Each side of a small indoor robot rides on a rocker that swings ±6.5° about a 16 mm cross shaft, and this part holds the shaft's two flanged plastic bushes (18 mm outside, 16 mm deep, flange 24 x 1 mm) on a flat steel base plate. The shaft's axis lies 16 mm above the plate; the bracket must fit between the robot's middle plane and the rocker's inner face, 54.5 mm out from it, with room for a 3 mm shaft head on the inner side. The rocker lifts the shaft with 200 N and, because its wheels stand further out, twists it with 21 N m about the fore-and-aft axis; 400 are needed a year, for dry indoor use.

The twist matters more than the lift, so the two bushes should stand far apart. I take a block 44.45 mm long along the shaft, which puts the bush centres 28 mm apart. The 21 N m and the 200 N then load the outer bush with about 840 N, or 3.3 MPa on 16 x 16 mm, which plastic bushes stand.

The block is a 33 mm length sawn from 44.45 mm square 6061 bar. Only the two sawn ends are faced, and one 18 mm eye is reamed right through, so both bushes line up.

The rocker tries to lift the outer edge. I therefore set the two M6 screws 8 mm outward of the middle, 30 mm from the inner edge about which the block would tip. Together they hold about 840 N. They pass beside the eye with 3.2 mm of wall. Two 4 mm dowels on the inner side fix the direction of the axis. The block is anodised.

The part in CadQuery (millimetres):

```python
"""Pivot bracket."""

import cadquery as cq

CLEAR = {1.6: 1.8, 3: 3.4, 4: 4.5, 5: 5.5, 6: 6.6, 8: 8.4, 10: 10.5}
LEAD_IN = 0.5
PIN_SEAT = 3.98  # reamed under size for a 4 m6 dowel
SKIRT_Z = 100
BASE_T = 7.94
FLOOR_Z = SKIRT_Z + BASE_T
PIVOT_Z = 124
BUSH_D = 18
PIVOT_BRACKET = (44.45, 44.45, 33)
PIVOT_HOLES = [(-15.5, 8), (15.5, 8)]
PIVOT_DOWELS = [(-15.5, -14), (15.5, -14)]


def make_pivot_bracket():
    """y outward."""
    width, depth, height = PIVOT_BRACKET
    eye = cq.Workplane("XZ", origin=(0, -depth / 2, PIVOT_Z - FLOOR_Z))
    return (
        cq.Workplane("XY")
        .box(width, depth, height, centered=(True, True, False))
        .cut(eye.circle(BUSH_D / 2).extrude(-depth))
        .faces("<Y or >Y")
        .edges("%CIRCLE")
        .chamfer(LEAD_IN)
        .copyWorkplane(cq.Workplane("XY"))
        .pushPoints(PIVOT_HOLES)
        .circle(CLEAR[6] / 2)
        .cutBlind(height)
        .copyWorkplane(cq.Workplane("XY"))
        .pushPoints(PIVOT_DOWELS)
        .circle(PIN_SEAT / 2)
        .cutBlind(8)
    )


result = make_pivot_bracket()
```
